Mechanics change this motor's brushes on the aircraft, with the motor in place. They open and close this part with a flat screwdriver.

It screws into an insulating holder with an M16 × 1 thread. Measured inward from the holder's rim, the thread is cut 5.5 mm deep, and its last turns are not fully formed. A live contact disc, 14 mm across, lies with its outer face 5 mm below the rim. The part must clamp that disc hard enough to carry 12 A, against a 3.3 N spring, and must insulate it from anyone touching the outside at 25 V. Nothing may stand more than 6 mm above the rim. Dirt must stay out.

Two per motor: 1,000 a year.

Since the disc is live, the cap is an insulator: phenolic laminate rod, turned and threaded, parted off, then slotted.

It is 5 mm long, so it finishes flush with the rim when tight. The first 1 mm is a plain nose, 14 mm across, which presses on the whole face of the disc. The thread starts behind it, 4 mm below the rim. That is 1.5 mm short of the tapped depth, so the cap clamps the disc before its thread can jam in the unfinished turns.

The remaining 4 mm, less a 0.6 mm chamfer at each end, gives about three turns of thread. That is enough for a light clamp and quick to undo.

The screwdriver slot is 1.5 mm wide and 1.5 mm deep. It leaves 3.5 mm of phenolic between the blade and the disc.

CAD program (FreeCAD, mm):

```python
"""Brush cap.

Its origin lies on the nose face that clamps the disc. z points outward, and the holder's rim is at z = 5.
"""

import FreeCAD as App
import Part
from FreeCAD import Vector

SLEEVE_COLLAR_D = 14
CAP_D = 16
CAP_PITCH = 1
CAP_L = 5
CAP_SLOT_W = 1.5
CAP_SLOT_H = 1.5
CAP_NOSE_H = 1  # the cap's plain nose clamps the disc while its thread is still clear of the tap's lead

cap = Part.makeCylinder(CAP_D / 2, CAP_L - CAP_NOSE_H, Vector(0, 0, CAP_NOSE_H))
rims = [e for e in cap.Edges if isinstance(e.Curve, Part.Circle)]
cap = cap.makeChamfer(0.6 * CAP_PITCH, rims)
nose = Part.makeCylinder(SLEEVE_COLLAR_D / 2, CAP_NOSE_H)
slot = Part.makeBox(
    2 * CAP_D,
    CAP_SLOT_W,
    2 * CAP_SLOT_H,
    Vector(-CAP_D, -CAP_SLOT_W / 2, CAP_L - CAP_SLOT_H),
)

result = cap.fuse(nose).cut(slot).removeSplitter()
Part.show(result)
```
